This part closes a small quadcopter from below and carries its battery and rear arms. Measure x from the centreline, y rearward from midway between the front and rear rotors, and z up from the ground. The lower body meets it at z = 18 over the chin, whose front is at y = -28.5, and its flanks stand 27.9 mm apart outside. Rear arms pivot at (±18.8, 20.3) on 4.2 mm bores and rest at z = 7.0; a landing puts 3 N up on a foot 53 mm from the pivot. A battery 22.2 mm wide slides in from the tail at y = 35, its underside at z = 15, with a key 0.9 mm square at x = 7.4 below it. It must refuse a battery held wrongly. Inside go a warm video board, 18 × 26 × 0.8 mm, centred at y = 4, and a downward camera with a 5.6 mm barrel at y = -15. The battery is 10.8 mm high, under the lower body's roof at z = 26.1. Two 1.4 mm screws at (±6.3, -24) join the chin to the lower body, and a driver must reach the top shell's tail screws at (±5, 30) from below. The nose camera hangs on two stays, 1.2 mm thick from x = ±8.7 outward and reaching down to z = 10.8, which are trapped in the chin's front wall; its ribbon crosses that wall at x = 0, z = 16.9. A bump under each rear arm, 4.3 mm from the pivot, clicks into the cheek with the arm open and folded by 120°. The maker needs 200,000 a year.

The cover is mostly a thin tray with many seats, so I mould it in ABS with 0.9 mm walls and 0.6° of draft. The battery's mouth is open at the top, so it draws without a slide.

Each rear hinge gets a cheek 1.5 mm thick with a 4.0 mm stub, 1.6 mm high. A screw passes up through the stub, so the joint is clamped on the pivot axis. A landing's 3 N, 53 mm out, also tips the arm there with 3 × 53 = 159 N·mm. Across the hub of the arm's eye, about 6 mm, that is some 27 N prying the cheek from the lower body, and the screw ties the two. On 1.8 mm of full thread, 1.4 mm across, it makes 27 / (π × 1.4 × 1.8) = 3.4 MPa of shear, which ABS bears easily.

The battery rides on a centre rail and four piers, all 0.9 mm wide and topped at z = 15. The piers have ramps toward the tail, so the pack doesn't catch on its way in. A groove in the sill, 1.8 mm wide and 1.2 mm deep, passes the key only at x = 7.4.

The video board sits on corner seats, 0.9 mm clear of the floor, over eight vent slots. A ring and two fences hold the downward camera square.

The model, in CadQuery:

```python
"""Belly cover."""

import math
import cadquery as cq

WALL = 0.9  # of the shells and the battery tray
RIB = 0.9
DRAFT = 0.6
SLOPE = math.tan(math.radians(DRAFT))
GAP = 0.1  # between neighbouring mouldings
LEAD_IN = 0.3
SHELL_CLEAR = 1.6
SHELL_HEAD_ROOM = 3.0
BOSS_D, WELL_D = 3.2, 4.8  # a boss, and a well that takes a screw's head
HALF = 13.75
Z_BELLY = 5.5
Z_CHIN = 18
Z_FIN = 23.5
Z_DECK = 27
Z_RIM = 32
Z_ROOF = Z_DECK - WALL  # of the battery tunnel
FRONT_Y = -28.5
FLANK_Y = -12.5
SEAM_Y = 29
BAND_Y = 31
TAIL_Y = 35
CHIN_RAMP, TAIL_BEVEL = (9.5, 2.5), 4
TAIL_SCREW = (5, 30)
CHIN_SCREW = (6.3, -24)
ROTOR_X, ROTOR_Y, SWEEP, FOLD = 60, 47, 30, 120
REAR_Z = 9.5
NECK_TOP = 2.4
PIVOT = (-49, 2.5)
PIVOT_D = 4.0
BRACKET_Y = 20
CHEEK_BASE = 8.5
CHEEK_TIP = 4
CHEEK_X = 23.5
CHEEK_R = 1.5
SLOT_HALF = NECK_TOP + GAP
STUB_H = 1.6
HINGE_SEAT = 1.5
DETENT_X = -45.5
DETENT_TIP_R = 0.45
DETENT_BITE = 0.35
SPARE_NOTCH = 165  # a spare third dimple in each rear cheek, this far round from the open arm's; the arm stops at FOLD and never reaches it
CAMERA_Z = 15.5
LENS_D = 5.6
LENS_L = 3.6
SENSOR_W = 6
SENSOR_SEAT, SENSOR_GRIP = SENSOR_W / 2 + 0.03, 1.6  # ribs hold each sensor square
GIMBAL_IN = 8.7
STAY_T = 1.2
STAY_BOTTOM = -4.7
RIBBON_W, RIBBON_Z, DOWN_CAMERA_Y = 4.6, 16.9, -15
VIDEO, VIDEO_Y, VIDEO_Z = (18, 26, 0.8), 4, 7.3
CASE_HALF = 11.1
CASE_BOTTOM = 15
MOUTH_HALF = CASE_HALF + 0.25
PIER_X, PIERS = 10, [(-14, -10.5), (13.4, 18.4)]
KEY_X, KEY_H = 7.4, 0.9
UP, DOWN = 1, -1  # the way in which a drafted feature narrows
SIDES = (1, -1)


def outline(points, inset=0.0):
    """The corners of a counterclockwise polygon, with every side moved in by inset."""
    count = len(points)
    corners = [cq.Vector(*p) for p in points]
    moved = []
    for k, corner in enumerate(corners):
        a, b = (corner - corners[k - 1]).normalized(), (corners[(k + 1) % count] - corner).normalized()
        mitre = cq.Vector(-a.y - b.y, a.x + b.x) * (1 / (1 + a.dot(b)))
        moved.append((corner + mitre * inset).toTuple()[:2])
    return moved


def pad(points, z0, z1, narrows=0, true_at=None, inset=0.0):
    """Extrudes an outline from z0 to z1, with draft if it narrows UP or DOWN; it has its size at true_at, else at its wide end."""
    base = cq.Workplane("XY", origin=(0, 0, z0))
    if not narrows:
        return base.polyline(outline(points, inset)).close().extrude(z1 - z0)
    true_at = (z0 if narrows == UP else z1) if true_at is None else true_at
    bottom, top = [outline(points, inset + narrows * (z - true_at) * SLOPE) for z in (z0, z1)]
    return base.polyline(bottom).close().workplane(offset=z1 - z0).polyline(top).close().loft(ruled=True)


def cones(points, r0, r1, z0, z1):
    return cq.Workplane(obj=cq.Compound.makeCompound(
        [cq.Solid.makeCone(r0, r1, z1 - z0, cq.Vector(x, y, z0)) for x, y in points]))


def boss(points, d, z0, z1, narrows=0):
    """A round boss at each of the points; with draft, d holds at its narrow end."""
    wide = d / 2 + (z1 - z0) * SLOPE
    if narrows:
        return cones(points, *((wide, d / 2) if narrows == UP else (d / 2, wide)), z0, z1)
    return cq.Workplane("XY", origin=(0, 0, z0)).pushPoints(points).circle(d / 2).extrude(z1 - z0)


def rect(x0, x1, y0, y1):
    return [(x0, y0), (x1, y0), (x1, y1), (x0, y1)]


def both(half):
    """The whole outline from its half on the +x side."""
    return half + [(-x, y) for x, y in reversed(half)]


def pair(point):
    return [(side * point[0], point[1]) for side in SIDES]


def mirrored(body):
    """The body and its twin on the -x side."""
    return body.mirror("YZ", union=True)


def swung(point, angle, to=(0, 0)):
    c, s = math.cos(math.radians(angle)), math.sin(math.radians(angle))
    x, y = point
    return to[0] + x * c - y * s, to[1] + x * s + y * c


HINGE_X, HINGE_Y = swung(PIVOT, -SWEEP, (ROTOR_X, -ROTOR_Y))
DIMPLES = [swung((DETENT_X - PIVOT[0], -PIVOT[1]), angle - SWEEP, (HINGE_X, HINGE_Y)) for angle in (0, FOLD, SPARE_NOTCH)]


def belly_form(inset=0.0):
    side_view = [(FRONT_Y - 1, Z_DECK + 3), (FRONT_Y - 1, Z_BELLY + CHIN_RAMP[1] * (1 + 1 / CHIN_RAMP[0])), (FRONT_Y + CHIN_RAMP[0], Z_BELLY),
                 (TAIL_Y - TAIL_BEVEL, Z_BELLY), (TAIL_Y + 1, Z_BELLY + TAIL_BEVEL + 1), (TAIL_Y + 1, Z_DECK + 3)]
    side = cq.Workplane("YZ").polyline(outline(side_view, inset)).close().extrude(20, both=True)
    return pad(rect(-HALF, HALF, FRONT_Y, TAIL_Y), Z_BELLY - 1, Z_DECK, DOWN, Z_ROOF, inset).intersect(side)


MOUTH = [(both([(MOUTH_HALF, BAND_Y), (MOUTH_HALF, TAIL_Y - 0.5), (MOUTH_HALF + 1, TAIL_Y + 0.5)]), CASE_BOTTOM),
         (rect(KEY_X - RIB, KEY_X + RIB, BAND_Y, TAIL_Y + 0.5), CASE_BOTTOM - KEY_H - 0.3)]

floor, cheek = Z_BELLY + WALL, REAR_Z - SLOT_HALF
floor_half = HALF - WALL + (Z_DECK - cheek) * SLOPE - GAP

wells = belly_form(WALL / 2).intersect(boss(pair(CHIN_SCREW), WELL_D, Z_BELLY, Z_CHIN, UP))

# it carries the battery without a break from the sill onto the rear piers
rail = pad(rect(-RIB / 2, RIB / 2, VIDEO_Y + VIDEO[1] / 2 + 0.4, TAIL_Y), Z_BELLY, CASE_BOTTOM, UP, CASE_BOTTOM)
rail = rail.intersect(belly_form(WALL / 2))

cover = (
    belly_form()
    .cut(belly_form(WALL))
    .cut(pad(rect(-20, 20, FLANK_Y - GAP, SEAM_Y + GAP), floor, Z_RIM, DOWN, Z_DECK))  # the flanks stand here
    .cut(pad(rect(-20, 20, -40, 0), Z_CHIN, Z_RIM))
    .cut(pad(rect(-20, 20, 0, 40), Z_ROOF, Z_RIM))
    .cut(pad(rect(-20, 20, BAND_Y - GAP, 40), Z_FIN, Z_RIM))
)
for plan, z in MOUTH:
    cover = cover.cut(pad(plan, z, Z_RIM, DOWN, z))

# brackets of the rear arms
cheek_plan = [(HALF, BRACKET_Y - CHEEK_BASE), (CHEEK_X, BRACKET_Y - CHEEK_TIP),
              (CHEEK_X, BRACKET_Y + CHEEK_TIP), (HALF, BRACKET_Y + CHEEK_BASE)]
bracket = pad(cheek_plan, Z_BELLY, cheek).edges("|Z").edges(">X").fillet(CHEEK_R)
root = pad(rect(HALF - 2, HALF, BRACKET_Y - CHEEK_BASE, BRACKET_Y + CHEEK_BASE), Z_BELLY, cheek)
stay = rect(GIMBAL_IN - GAP, GIMBAL_IN + STAY_T + GAP, FRONT_Y - 1, FRONT_Y + 2)
cover = (
    cover
    .cut(mirrored(pad(rect(floor_half, 20, FLANK_Y + 0.115, BRACKET_Y), 0, floor)))
    .union(mirrored(bracket))
    .union(mirrored(root))
    .cut(mirrored(pad(stay, CAMERA_Z + STAY_BOTTOM, Z_DECK, DOWN, CAMERA_Z + STAY_BOTTOM)))
)

for y0, y1 in PIERS:  # the battery rides on these, up a ramp
    pier = pad(rect(PIER_X - RIB / 2, PIER_X + RIB / 2, y0, y1), floor, CASE_BOTTOM, UP, CASE_BOTTOM)
    ramp = (
        cq.Workplane("YZ", origin=(PIER_X - 1, 0, 0))
        .polyline([(y1 - 2, CASE_BOTTOM), (y1 + 0.5, CASE_BOTTOM), (y1 + 0.5, CASE_BOTTOM - 1)])
        .close()
        .extrude(2)
    )
    cover = cover.union(mirrored(pier.cut(ramp)))

for end in SIDES:  # corner seats of the video module
    x, y = VIDEO[0] / 2, VIDEO[1] / 2
    y0, y1 = sorted((VIDEO_Y + end * (y - 2), VIDEO_Y + end * (y + GAP + RIB)))
    cover = cover.union(mirrored(pad(rect(x - 3, x - 1, y0, y1), floor, VIDEO_Z + VIDEO[2])))
cover = cover.cut(pad(rect(-VIDEO[0] / 2, VIDEO[0] / 2, VIDEO_Y - VIDEO[1] / 2 - GAP, VIDEO_Y + VIDEO[1] / 2 + GAP), VIDEO_Z, VIDEO_Z + 2))

# stubs, screw holes and detent dimples of the two lower cheeks
hinges = pair((HINGE_X, -HINGE_Y))
depth = DETENT_BITE + GAP  # the bump wedges on the flanks, clear of the floor
dimples = [(side * x, -y) for x, y in DIMPLES for side in SIDES]
cover = (
    cover
    .union(boss(hinges, PIVOT_D, cheek, cheek + STUB_H).faces(">Z").edges().chamfer(LEAD_IN))
    .cut(boss(hinges, SHELL_CLEAR, cheek - HINGE_SEAT, cheek + STUB_H))
    .cut(cones(dimples, DETENT_TIP_R - GAP, DETENT_TIP_R + DETENT_BITE, cheek - depth, cheek))
)

cover = (
    cover
    .cut(pad(rect(-RIBBON_W / 2, RIBBON_W / 2, FRONT_Y - 1, FRONT_Y + 2), RIBBON_Z - 1.5, Z_DECK, DOWN, RIBBON_Z))
    .union(wells)
    .cut(boss(pair(CHIN_SCREW), SHELL_HEAD_ROOM, Z_BELLY, Z_CHIN - WALL, UP))
    .cut(boss(pair(CHIN_SCREW), SHELL_CLEAR, Z_BELLY, Z_CHIN))
    # with the battery out, a driver reaches the top shell's tail screws through these
    .cut(boss(pair(TAIL_SCREW), BOSS_D, Z_BELLY, floor + 3))
)

# seat of the downward camera
lens = [(0, DOWN_CAMERA_Y)]
fence = rect(SENSOR_SEAT, SENSOR_SEAT + RIB, DOWN_CAMERA_Y - 2.2, DOWN_CAMERA_Y + 2.2)
cover = (
    cover
    .union(boss(lens, LENS_D + 2 * WALL, floor, Z_BELLY + 0.3 + LENS_L))
    .cut(boss(lens, LENS_D + GAP, Z_BELLY, Z_CHIN, DOWN))
    .union(mirrored(pad(fence, floor, Z_BELLY + 0.3 + LENS_L + SENSOR_GRIP, UP, Z_BELLY + 0.3 + LENS_L)))
)

# vents under the video module
vents = (
    cq.Workplane("XY", origin=(0, VIDEO_Y + 0.5, Z_BELLY))
    .rarray(1, 3, 1, 8)
    .slot2D(14, 1.8)
    .extrude(WALL)
)
cover = cover.cut(vents).union(rail)

result = cover
```
